We need a replaceable gripping face for a swinging gripper jaw that picks up flat-walled plastic parts, still at up to 120 °C. 2,000 are used a year.

It covers a jaw plate 11.4 mm wide and 14.8 mm high. All positions count from the plate's centre: four 3 mm through holes at ±3 mm across and ±4.1 mm up and down. The plate is 3.2 mm thick. At the back each hole opens into a recess 3.8 mm wide and 0.6 mm deep, and at the front into a 3.7 mm funnel.

When it grips, the jaw leans about 5°, so the wall arrives at the upper edge first, with 6 N and at most 10 N. The face must give enough to bring more of itself into contact, and must not mark the part. It may stand up to 2.9 mm off the plate. A hirer has to swap it with bare hands.

A hard face would touch the leaning wall along one line. This one is 40 Shore A silicone, which also stands 120 °C, and carries its pressure on small studs that can squash one row after another.

There are five rows of five studs, 1.6 mm in diameter and 0.6 mm high, with 0.3 mm edge radii so that no sharp rim prints on the part. Rows are 2.7 mm apart in height. At 5° the second row stands 2.7 × tan 5° = 0.24 mm behind the first, less than a stud's height. A 1.8 mm sheet underneath adds give. Total height is 2.4 mm, inside the 2.9 mm allowed.

Sheet, studs and four buttons are pressed in one. Each button has a 2.8 mm stem and a 3.4 mm domed head. The head goes in through the funnel and springs out in the recess after 2.6 mm. The undercut of 0.3 mm a side is small enough to pull from the mould.

The part in CadQuery (millimetres):

```python
"""Flat pad. A field of round studs, for flat walls."""

import math

import cadquery as cq

PLATE_T = 3.2
PLATE_W = 11.4
PLATE_H = 14.8
EYE_PITCH_W, EYE_PITCH_H = 6, 8.2
RECESS_DEPTH = 0.6
PAD_R = 1
STEM_D = 2.8  # has room to swell in its eye as it is pushed
STEM_L = PLATE_T - RECESS_DEPTH  # the head springs out as the pad meets its plate
HEAD_D, DOME_H = 3.4, 0.8  # wetted with alcohol, a head slides through its eye with under 1 N
FLAT_T, FLAT_HEAD_PROUD = 1.8, 0.45
STUDS, STUD_PITCH_W, STUD_PITCH_H = 5, 2.15, 2.7
STUD_D, STUD_H, STUD_R = 1.6, 0.6, 0.3


def pad_base(thickness, proud):
    """A pad's sheet on z = 0, with four press-in buttons whose domed heads stand proud of the plate's back."""
    tip = -PLATE_T - proud
    rim = (HEAD_D / 2, tip + DOME_H)
    dome_r = ((HEAD_D / 2) ** 2 + DOME_H**2) / (2 * DOME_H)
    dome_mid = (HEAD_D / 4, tip + dome_r - math.sqrt(dome_r**2 - (HEAD_D / 4) ** 2))
    button = (
        cq.Workplane("XZ")
        .polyline([(0, tip), (0, 0), (STEM_D / 2, 0), (STEM_D / 2, -STEM_L), (HEAD_D / 2, -STEM_L), rim])
        .threePointArc(dome_mid, (0, tip))
        .close()
        .revolve(360, (0, 0, 0), (0, 1, 0))
    )
    buttons = (
        cq.Workplane("XY")
        .rarray(EYE_PITCH_W, EYE_PITCH_H, 2, 2)
        .eachpoint(lambda loc: button.val().moved(loc))
    )
    return (
        cq.Workplane("XY")
        .rect(PLATE_W, PLATE_H)
        .extrude(thickness)
        .edges("|Z")
        .fillet(PAD_R)
        .union(buttons)
    )


base = pad_base(FLAT_T, FLAT_HEAD_PROUD)
studs = (
    cq.Workplane("XY", origin=(0, 0, FLAT_T))
    .rarray(STUD_PITCH_W, STUD_PITCH_H, STUDS, STUDS)
    .circle(STUD_D / 2)
    .extrude(STUD_H)
)
pad = base.union(studs).faces(">Z").edges().fillet(STUD_R)

result = pad
```
